- Connects the thigh socket of a prosthetic leg to the pyramid on its knee; the fitter sets the tilt here.
- Datum: the pyramid's root, heights upward.
- Pyramid: 16 mm across at its top, 11.5 mm high, faces leaning 8 degrees, on a dome of 28.5 mm radius. Four M8 × 16 set screws at 15 N m press square on the faces at 6.3 mm. At least 5 degrees of tilt each way.
- Socket: four flat metal feet, 13 mm across, on a 36 mm square, tapped M6 and 12.5 mm deep. They may stand up to 30 mm above the datum.
- In a deep bend the knee's rod passes close, so on that side the part must stay within 21 mm of the axis near the dome. Higher up it must clear the knee's cylinder, which then stands 29.0 mm from the axis at 19 mm height and 31.3 mm at 22 mm.
- 108 N m at each step; 4,130 N once.
- Sweat, rain; 3,000 a year.

The set screws decide the material. At 15 N m each presses with about 15 / (0.2 × 0.008) = 9.4 kN, and I estimate up to 600 MPa beside the holes. Hard aluminium yields below that. Titanium grade 5 bears it at little more than half of steel's weight. The blank is drop forged, then milled, bored and tapped.

The body is 40 mm square. With a plain lower edge it would keep the rod's limit only while it stands straight. It tilts about the dome's centre, 23.6 mm below its lower edge, so at 5 degrees toward the rod a plain edge would reach 20 × cos 5° + 23.6 × sin 5° = 22.0 mm: 1 mm past the limit, and it would strike the rod in a full bend. The body's lower edge therefore has a bevel 2 mm deep and 3 mm high, on all four sides so that it fits any way round. This brings the edge back to 20 mm; the bevel's upper end reaches 22.2 mm, where the rod has leaned away to 23.2 mm. The cylinder sets the plate's height: with the plate 21.5 mm above the datum, its lower edge would at the same tilt reach 26 × cos 5° + 48.6 × sin 5° = 30.1 mm at 19 mm height, and strike the cylinder by 1.1 mm. So the plate begins 3 mm higher, at 24.5 mm. Its edge then reaches 26 × cos 5° + 51.6 × sin 5° = 30.4 mm at 22 mm height, 0.9 mm short of the cylinder, and the feet stand at 29.5 mm, within their 30 mm. A 26 mm bore leaves the pyramid room to tilt about 7 degrees and gives each set screw 7 mm of thread. Toward the rod the fitter must stop at 5 degrees: at 7 the plate's edge would reach 32.1 mm at 21 mm height, where the cylinder stands at 30.5 mm. The bore runs right through to save weight. At its mouth a spherical seat, 32 mm across, rests on the dome.

Above sits a plate 52 mm square and 5 mm thick for the four feet. Its M6 screws are countersunk from below, and the body's corners are scooped out to 7.2 mm radius so that their heads can pass.

The model, in build123d:

```python
"""Socket adapter."""

import math
from collections import namedtuple
from build123d import *

Turned = namedtuple("Turned", "outside inside grooves", defaults=((), ()))  # points (d, z[, arc radius]) from below; grooves (d, z0, z1[, root radius])
DOME_R, NECK_D, PYRAMID_AF, PYRAMID_H, PYRAMID_TAPER, SCREW_LEVEL = 28.5, 17.5, 16, 11.5, 8, 6.3
POCKET_D, SEAT_D, POCKET_H, SET_SCREW_D = 26, 32, 13.5, 8  # room to tilt by 7 degrees each way


def dome_drop(d):
    """How far the dome at diameter d lies under the pyramid's root."""
    return math.sqrt(DOME_R**2 - NECK_D**2 / 4) - math.sqrt(DOME_R**2 - d**2 / 4)


POCKET = [(SEAT_D, -dome_drop(SEAT_D)), (POCKET_D, -dome_drop(POCKET_D), DOME_R), (POCKET_D, POCKET_H), (0, POCKET_H)]
MOUTH = POCKET[0][1]
SCREW_TIP = PYRAMID_AF / 2 - (PYRAMID_H - SCREW_LEVEL) * math.tan(math.radians(PYRAMID_TAPER))
SET_SCREWS = [Rot(0, 0, turn) * Pos(SCREW_TIP, 0, SCREW_LEVEL) * Rot(0, 90 + PYRAMID_TAPER, 0) for turn in (0, 90, 180, 270)]
ADAPTER_W, PLATE_W, PLATE_R, PLATE_Z, PLATE_T, SCALLOP_R = 40, 52, 8, 24.5, 5, 7.2  # the plate clears the knee's cylinder at 5 degrees of tilt
EDGE_BEVEL_W, EDGE_BEVEL_H = 2, 3  # the lower edge clears the knee's rod at 5 degrees of tilt
EDGE_BEVELS = [Rot(0, 0, turn) * Pos(ADAPTER_W / 2 - EDGE_BEVEL_W, 0, MOUTH) * Rot(0, 90 + math.degrees(math.atan2(EDGE_BEVEL_W, EDGE_BEVEL_H)), 0) for turn in (0, 90, 180, 270)]
ADAPTER_BORE = POCKET[:2] + [(POCKET_D, PLATE_Z + PLATE_T)]  # bored through to save weight
FOUR_HOLE = 36  # four-hole socket plate, M6
SUNK_SCREW = {3: (6.72, 1.86, 2), 6: (13.44, 3.72, 4)}  # ISO 10642
CLEARANCE = {2: 2.2, 3: 3.4, 5: 5.5, 6: 6.6}
UP = (Align.CENTER, Align.CENTER, Align.MIN)
FAR = 70  # reach of a groove's cutter, past the outside of the part


def path_edges(points):
    spots = [Vector(p[0] / 2, p[1]) for p in points]
    with BuildLine(mode=Mode.PRIVATE) as path:
        for a, b, p in zip(spots, spots[1:], points[1:]):
            if (a - b).length > 1e-6:
                RadiusArc(a, b, -p[2]) if len(p) > 2 else Line(a, b)
    return list(path.edges())


def half_section(piece):
    """The sketch that a turned piece is revolved from."""
    inside = piece.inside or [(0, piece.outside[0][1]), (0, piece.outside[-1][1])]
    ends = [edge for k in (0, -1) for edge in path_edges([inside[k][:2], piece.outside[k][:2]])]
    with BuildSketch(Plane.XZ) as section:
        make_face(path_edges(piece.outside) + path_edges(inside) + ends)
        for d, low, high, *rounded in piece.grooves:
            with Locations((d / 2, low)):
                (SlotOverall if rounded else Rectangle)(FAR, high - low, align=Align.MIN, mode=Mode.SUBTRACT)
    return section.sketch


with BuildPart() as adapter:
    with BuildSketch(Plane.XY.offset(MOUTH)):
        Rectangle(ADAPTER_W, ADAPTER_W)
        with GridLocations(FOUR_HOLE, FOUR_HOLE, 2, 2):
            Circle(SCALLOP_R, mode=Mode.SUBTRACT)
    extrude(amount=PLATE_Z - MOUTH)
    with BuildSketch(Plane.XY.offset(PLATE_Z)):
        RectangleRounded(PLATE_W, PLATE_W, PLATE_R)
    extrude(amount=PLATE_T)
    revolve(half_section(Turned(ADAPTER_BORE)), Axis.Z, mode=Mode.SUBTRACT)
    with Locations(*EDGE_BEVELS):
        Box(4 * EDGE_BEVEL_H, ADAPTER_W, EDGE_BEVEL_H, align=UP, mode=Mode.SUBTRACT)
    with Locations(*SET_SCREWS):
        Cylinder(SET_SCREW_D / 2, 20, align=UP, mode=Mode.SUBTRACT)
    with Locations(Pos(0, 0, PLATE_Z) * Rot(180, 0, 0)), GridLocations(FOUR_HOLE, FOUR_HOLE, 2, 2):
        CounterSinkHole(CLEARANCE[6] / 2, SUNK_SCREW[6][0] / 2, PLATE_T + 1, 90)

result = adapter.part
```
